This is the body of a 42 g indoor quadcopter that crashes often, at about 100 g; 20,000 are needed a year. From a datum on the ground under its centre, nose toward -y, it carries four motors at x and y ±26.5 mm, seated 5.4 mm up, each with three M1.4 threads on a 6.6 mm circle, and keeps flat walls off their 40 mm propellers, whose tips sweep 15.2 to 17 mm up. It also locates four grommets (2.6 mm bore, 4.8 mm outside, 3.9 mm high and squeezed to 3.6 mm) 18.4 mm out on both axes and 12.8 mm up, each under a 1 mm eye with a 1.2 x 5 mm thread-forming screw, and grips a battery 64 x 17 mm and 6 to 7 mm thick, its underside 1.5 mm up and its nose at y = -33 mm, which slides in from the rear by hand. The receiver's 0.8 mm coax leaves through it to the rear, at x = 3.3 mm and 11.5 mm up.

The body must flex in a crash and grip a cell that varies by 1 mm, so it is springy PP, injection moulded in one shot.

Four ducts, 1.3 mm thick at the foot, rise to 15.5 mm. Their rims stand 2.25 mm outside the blade tips, so a wall meets them first. Curved webs join neighbouring ducts. Three pairs of 1.5 mm struts carry each motor seat and flare into the ring.

Two 1 mm arched straps press the cell against a bar. The free gap is 5.8 mm, which squeezes cells by 0.2 to 1.2 mm. The straps lie fore and aft of the bar, never under it, so the mould's halves can shut through the cradle and no slide is needed. Ramped pads lead the cell in, runners above keep it level, and two braced lugs stop its nose.

Each post has a 2.6 mm pin for the grommet and a 0.95 mm pilot hole, on a boss cored to avoid a thick lump.

The model, in CadQuery:

```python
"""Frame."""

import math
import cadquery as cq

ARM = 26.5  # motor axes from the centre, in x and y
BOARD_PATTERN = 26
POST_R = BOARD_PATTERN / math.sqrt(2)
ROTORS = {"front left": ((ARM, -ARM), 135, 28), "front right": ((-ARM, -ARM), 45, 15), "rear right": ((-ARM, ARM), 315, 87), "rear left": ((ARM, ARM), 225, 44)}
POSTS = {"front": (0, -POST_R), "rear": (0, POST_R), "left": (POST_R, 0), "right": (-POST_R, 0)}
DUCT_R, DUCT_WALL, ARC_WALL = 21.7, 1.3, 1.2  # to the middle of the wall
DUCT_Z, DECK_Z, LIP_Z = 10, 12.4, 15.5  # the ducts' underside, their low inner arcs, their rim
WEB_R = 4.8
WEB_AT = ARM + math.sqrt((DUCT_R + WEB_R) ** 2 - ARM**2)
RIB, ROOT_R = 1.1, 0.5
SEAT_Z, SEAT_T, SEAT_D, SEAT_BORE = 5.4, 1.5, 10.4, 3
STRUT_W, STRUT_SPREAD = 1.5, 18
STRUT_TOP = [(0, SEAT_Z), (12.4, SEAT_Z), (18.2, 11.2), (DUCT_R, 11.2)]  # a sweep up from the seat, and a knee into the duct
STRUT_UNDER = [(0, SEAT_Z - SEAT_T), (12.8, SEAT_Z - SEAT_T), (18.9, DUCT_Z), (DUCT_R, DUCT_Z)]
STRUT_SWEEP, STRUT_KNEE, STRUT_BLEND = 12, 2.5, 1.2
MOTOR_PCD = 6.6
SCREW_CLEAR = 1.6
BOSS_D, BOSS_Z, BOSS_CORE, PIN_D, PILOT_D = 4.8, 12.8, 2.8, 2.6, 0.95
AERIAL_X, AERIAL_Z, AERIAL_WAY = 3.3, 11.5, 1  # the receiver's coax is threaded through a groove over the rear rib and one under the web
GROOVE_Y = WEB_AT - math.sqrt(WEB_R**2 - AERIAL_X**2)
CELL_T = 6.5
CELL_FRONT, CELL_Z = -33, 1.5  # against the stops, where the aircraft balances
CELL_TOP = CELL_Z + CELL_T
CRADLE_W, CRADLE_L, SIDE_T, SIDE_H = 18, 14.4, 1.2, 4.8  # the sides stay low, so that the motors' plugs go in over them
HANGER = [(9.6, 0), (12.9, DUCT_Z), (12.9, 11.4), (10.6, 11.4), (10, DUCT_Z), (8.8, SIDE_H)]  # from the skid up to a duct, seen from the side
STRAP_T, STRAP_Z, STRAP_RISE = 1, 0.2, 0.5
PAD_X, PAD_W, PAD_H, PAD_RAMP = 3, 4.4, 0.5, 1.6
BAR_W, BAR_T, BAR_DRAFT, BAR_RAMP = 3.6, 2.1, 3, 0.5
BAR_ROOT, BAR_FOOT = 1, 7.2  # the bar blends into its posts, and these spread into the sides
PAD_IN, BAR_IN = 0.35, 0.35  # drawn free: the cell bends straps and bar back by about so much, and is gripped with 13 N; cells of 6 to 7 fit
BAR_Z = CELL_TOP - BAR_IN
RUNNER_W, RUNNER_TOP = 2, 10.9  # under the front and rear posts they keep the cell level, and off the struts and the USB socket
RUNNERS = [[(-21, 0.4), (-20.2, 0), (-16.6, 0), (-14, 1.2)], [(16.5, 0.4), (17.1, 0), (19.6, 0), (21.2, 1.2)]]  # their soles over the cell, ramped toward the rear
STOP_W, STOP_Z, STOP_BRACE = 3, 4.4, 4  # two lugs before the cell's nose
BOARD_T = 1
GROMMET_LIP = 1.3
BOARD_Z = BOSS_Z + GROMMET_LIP
EYE_Z = BOARD_Z + BOARD_T + GROMMET_LIP
POST_SCREW_D = 1.2


def both_sides(half):
    """A closed outline from its half at +x."""
    return [*half, *((-p[0], *p[1:]) for p in reversed(half))]


def along_x(points, reach):
    """A prism from -reach to reach in x, from its (y, z) corners."""
    return cq.Workplane("YZ", origin=(-reach, 0, 0)).polyline(points).close().extrude(2 * reach)


def along_y(points, reach):
    """A prism from -reach to reach in y, from its (x, z) corners."""
    return cq.Workplane("XZ", origin=(0, reach, 0)).polyline(points).close().extrude(2 * reach)


def turned(points):
    """A ring or disc about z, from the (r, z) corners of its section."""
    return cq.Workplane("XZ").polyline(points).close().revolve(360, (0, 0, 0), (0, 1, 0))


def motor_basket():
    """A motor's seat and the three pairs of struts that carry it up to the duct; the leads leave toward +x."""
    strut = (
        along_y([*STRUT_TOP, *reversed(STRUT_UNDER)], STRUT_W / 2)
        .edges("|Y")
        .filter(lambda e: STRUT_TOP[1][0] - 0.1 < e.Center().x < STRUT_UNDER[1][0] + 0.1)
        .fillet(STRUT_SWEEP)
        .edges("|Y")
        .filter(lambda e: STRUT_TOP[2][0] - 0.1 < e.Center().x < STRUT_UNDER[2][0] + 0.1)
        .fillet(STRUT_KNEE)
    )
    flare_w, flare_h = STRUT_W + 2 * STRUT_BLEND, STRUT_TOP[-1][1] - DUCT_Z
    flare_at = (DUCT_R - ARC_WALL / 2 + 0.1 - STRUT_BLEND, 0, DUCT_Z)
    flare = (  # it flares into the duct's wall
        cq.Workplane("XY", origin=flare_at)
        .box(STRUT_BLEND + 0.3, flare_w, flare_h, centered=(False, True, False))
        .cut(
            cq.Workplane("XY", origin=flare_at)
            .pushPoints([(0, -flare_w / 2), (0, flare_w / 2)])
            .circle(STRUT_BLEND)
            .extrude(flare_h)
        )
    )
    strut = strut.union(flare)

    basket = cq.Workplane("XY", origin=(0, 0, SEAT_Z - SEAT_T)).circle(SEAT_D / 2).extrude(SEAT_T)
    for side in (-1, 1):
        for turn in (0, 120, 240):
            basket = basket.union(strut.rotate((0, 0, 0), (0, 0, 1), turn + side * STRUT_SPREAD))
    basket = (
        basket.edges("|Z")
        .filter(lambda e: abs(math.hypot(e.Center().x, e.Center().y) - SEAT_D / 2) < 0.01 and abs(e.Center().y) > 0.01)
        .fillet(0.8)
    )
    bore = cq.Workplane("XY").circle(SEAT_BORE / 2).extrude(SEAT_Z)
    screws = (  # three M1.4 on a 6.6 circle
        cq.Workplane("XY").polarArray(MOTOR_PCD / 2, 60, 360, 3).circle(SCREW_CLEAR / 2).extrude(SEAT_Z)
    )
    return basket.cut(bore).cut(screws)


def wall_arc(radius, start, sweep, top, thick=DUCT_WALL):
    """A stretch of the wall that runs round the ducts and the webs between them; it thins by 1 degree a side toward the rim."""
    foot, lip = thick / 2, thick / 2 - (top - DUCT_Z) * math.tan(math.radians(1))
    section = (
        cq.Sketch()
        .polygon([(radius - foot, DUCT_Z), (radius + foot, DUCT_Z), (radius + lip, top), (radius - lip, top), (radius - foot, DUCT_Z)])
        .vertices(">Y")
        .fillet(0.3)
    )
    return (
        cq.Workplane("XZ")
        .placeSketch(section)
        .revolve(sweep, (0, 0, 0), (0, 1, 0))
        .rotate((0, 0, 0), (0, 0, 1), start)
    )


def strap_arch(up):
    """Three points of a strap across the cell, so far above its underside."""
    return [(-CRADLE_W / 2, STRAP_Z + up), (0, STRAP_Z + STRAP_RISE + up), (CRADLE_W / 2, STRAP_Z + up)]


def bar_wedge():
    """The posts of the bar over the cell, seen from the side: the mould's halves shut on their slopes."""
    top = BAR_Z + BAR_T
    return both_sides([(BAR_W / 2 + top * math.tan(math.radians(BAR_DRAFT)), 0), (BAR_W / 2, top)])


def cradle():
    """The straps and the bar, with their ramped pads, between two skids that hang from the ducts and take the landings."""
    inside, outside, draft = CRADLE_W / 2, CRADLE_W / 2 + SIDE_T, 0.1
    pad_top, front, rear = CELL_Z + PAD_IN, bar_wedge()[0][0] - draft, CRADLE_L / 2

    under, over = strap_arch(0), strap_arch(STRAP_T)
    strap = (
        cq.Workplane("XZ", origin=(0, CRADLE_L, 0))
        .moveTo(*under[0])
        .threePointArc(under[1], under[2])
        .line(ROOT_R, 0)
        .line(0, STRAP_T)
        .line(-ROOT_R, 0)
        .threePointArc(over[1], over[0])
        .line(-ROOT_R, 0)
        .line(0, -STRAP_T)
        .close()
        .extrude(2 * CRADLE_L)
    )
    pads = (
        cq.Workplane("XZ", origin=(0, CRADLE_L, 0))
        .pushPoints([(-PAD_X, pad_top - PAD_H), (PAD_X, pad_top - PAD_H)])
        .ellipse(PAD_W / 2, PAD_H)
        .extrude(2 * CRADLE_L)
    )
    strap_side = [(front + draft, 0), (rear, 0), (rear, CELL_Z), (rear - PAD_RAMP, pad_top + 0.05), (front + PAD_RAMP, pad_top + 0.05), (front + draft - CELL_Z * math.tan(math.radians(BAR_DRAFT)), CELL_Z)]
    strap = strap.union(pads).intersect(along_x(strap_side, outside))

    side = (
        along_x(both_sides(HANGER), inside + 2 * SIDE_T)
        .union(along_x(bar_wedge(), inside + 2 * SIDE_T))
        .intersect(along_y([(inside + 2 * draft, 0), (outside, 0), (outside + draft, DECK_Z), (inside + draft / 2, DECK_Z)], ARM))
    )

    # over a strap the side is drafted the other way, and blends into it
    root = along_y(
        [(inside - 0.4, STRAP_Z + STRAP_T), (outside - 0.3, STRAP_Z + ROOT_R), (outside - 0.3, SIDE_H), (inside + draft / 2, SIDE_H), (inside, STRAP_Z + STRAP_T + 0.4)],
        rear,
    ).cut(along_x(bar_wedge(), outside))

    # either side of a post, drafted like the side under them
    gussets = (
        along_x(both_sides([(BAR_FOOT / 2, SIDE_H), (BAR_W / 2, BAR_Z + BAR_T)]), inside + 2 * SIDE_T)
        .cut(along_x(bar_wedge(), inside + 2 * SIDE_T))
        .intersect(along_y([(inside + draft / 2, SIDE_H), (outside, SIDE_H), (outside - draft / 2, BAR_Z + BAR_T), (inside + draft, BAR_Z + BAR_T)], BAR_FOOT))
    )

    # only its pad touches the cell, so that it springs like the straps
    bar = (
        cq.Workplane("XY", origin=(0, 0, CELL_TOP - BAR_ROOT))
        .box(CRADLE_W + 2 * ROOT_R, 2 * BAR_W, 2 * BAR_T, centered=(True, True, False))
        .cut(
            cq.Workplane("XY", origin=(0, 0, CELL_TOP - CELL_T / 2))
            .box(CRADLE_W + 3 * draft, 2 * BAR_W, CELL_T)
            .edges("|Y")
            .fillet(BAR_ROOT)
        )
        .intersect(along_x(bar_wedge(), outside))
    )
    bar_pad = along_y(both_sides([(PAD_X, BAR_Z), (PAD_X + PAD_W / 2, CELL_TOP)]), BAR_W).intersect(
        along_x(both_sides([(BAR_W / 2 - BAR_RAMP, BAR_Z), (BAR_W / 2, CELL_TOP)]), inside)
    )

    part = (
        side.union(root)
        .union(gussets)
        .mirror("YZ", union=True)
        .union(strap)
        .union(strap.mirror("XZ"))
        .union(bar)
        .union(bar_pad)
    )
    for sole in RUNNERS:
        runner = along_x([*((y, CELL_TOP + up) for y, up in sole), (sole[-1][0], RUNNER_TOP), (sole[0][0], RUNNER_TOP)], RUNNER_W / 2)
        for x in (-PAD_X, PAD_X):
            part = part.union(runner.translate((x, 0, 0)))
    return part


def cell_stop():
    """A braced lug under the wall of the front left duct, which the cell's nose meets."""
    x = ARM - math.sqrt(DUCT_R**2 - (CELL_FRONT - RIB / 2 + ARM) ** 2)
    foot = DUCT_WALL / 2
    tip = foot - (DUCT_Z - STOP_Z) * math.tan(math.radians(1))
    brace = (
        turned([(DUCT_R - tip, STOP_Z), (DUCT_R + tip, STOP_Z), (DUCT_R + foot, DUCT_Z), (DUCT_R - foot, DUCT_Z)])
        .translate((ARM, -ARM, 0))
        .intersect(along_x([(CELL_FRONT - RIB / 2, STOP_Z), (CELL_FRONT - RIB / 2, DUCT_Z), (CELL_FRONT - RIB - STOP_BRACE, DUCT_Z)], ARM / 2))
    )
    lug = (
        cq.Workplane("YX", origin=(x, CELL_FRONT - RIB / 2, DUCT_Z + 0.6))
        .placeSketch(cq.Sketch().rect(RIB + 0.06, STOP_W).vertices().fillet(0.3))
        .extrude(DUCT_Z + 0.6 - STOP_Z, taper=0.6)
    )
    return brace.union(lug)


def aerial_groove(y, way):
    """A round-bottomed groove along y for the receiver's coax, open upward (1) or downward (-1)."""
    return (
        cq.Workplane("XZ", origin=(AERIAL_X, y + 1.7, AERIAL_Z + way))
        .slot2D(2 + AERIAL_WAY, AERIAL_WAY, 90)
        .extrude(2 * 1.7)
    )


def post():
    """A cored boss for the grommet to stand on, and a pin through it with the screw's pilot hole."""
    pin, pilot, root, draft = PIN_D / 2, PILOT_D / 2, 0.2, 0.05
    return turned([(BOSS_CORE / 2, DUCT_Z), (BOSS_D / 2 + 0.05, DUCT_Z), (BOSS_D / 2, BOSS_Z), (pin + draft + root, BOSS_Z), (pin + draft, BOSS_Z + root), (pin, EYE_Z - 0.15), (pin - 0.15, EYE_Z),
                   (POST_SCREW_D / 2, EYE_Z), (pilot + draft / 2, EYE_Z - 0.3), (pilot - draft / 2, BOSS_Z - RIB), (BOSS_CORE / 2 - 0.05, BOSS_Z - RIB)])


def make_frame():
    touch = math.degrees(math.asin((WEB_AT - ARM) / (DUCT_R + WEB_R)))  # where a web leaves the duct
    rib_h = DECK_Z - DUCT_Z - 0.4
    post_at = (0, POST_R, DUCT_Z)
    bay = (  # between two ducts, the ribs that carry a post
        cq.Workplane("XY", origin=post_at)
        .box(ARM, RIB, rib_h, centered=(True, True, False))
        .union(cq.Workplane("XY", origin=post_at).box(RIB, WEB_AT - WEB_R - POST_R, rib_h, centered=(True, False, False)))
        .cut(cq.Workplane("XY", origin=post_at).circle(BOSS_D / 2 - 0.3).extrude(rib_h))
        .cut(
            cq.Workplane("XY", origin=(0, 0, DUCT_Z))
            .pushPoints([(-ARM, ARM), (ARM, ARM)])
            .circle(DUCT_R)
            .extrude(rib_h)
        )
    )
    quarter = (
        wall_arc(DUCT_R, touch - 90, 270 - 2 * touch, LIP_Z).translate((ARM, ARM, 0))
        .union(wall_arc(WEB_R, 180 + touch, 180 - 2 * touch, LIP_Z).translate((0, WEB_AT, 0)))
        .union(wall_arc(DUCT_R, 178, 94, DECK_Z, ARC_WALL).translate((ARM, ARM, 0)))
        .union(bay)
    )
    frame = quarter
    for turn in (90, 180, 270):
        frame = frame.union(quarter.rotate((0, 0, 0), (0, 0, 1), turn))

    basket = motor_basket()
    for at, inward, _ in ROTORS.values():
        frame = frame.union(basket.rotate((0, 0, 0), (0, 0, 1), inward).translate((*at, 0)))
    for at in POSTS.values():
        frame = frame.union(post().translate((*at, 0)))

    stop = cell_stop()
    return (
        frame.union(cradle())
        .union(stop)
        .union(stop.mirror("YZ"))
        .cut(aerial_groove(POST_R, 1))
        .cut(aerial_groove(GROOVE_Y, -1))
    )


result = make_frame()
```
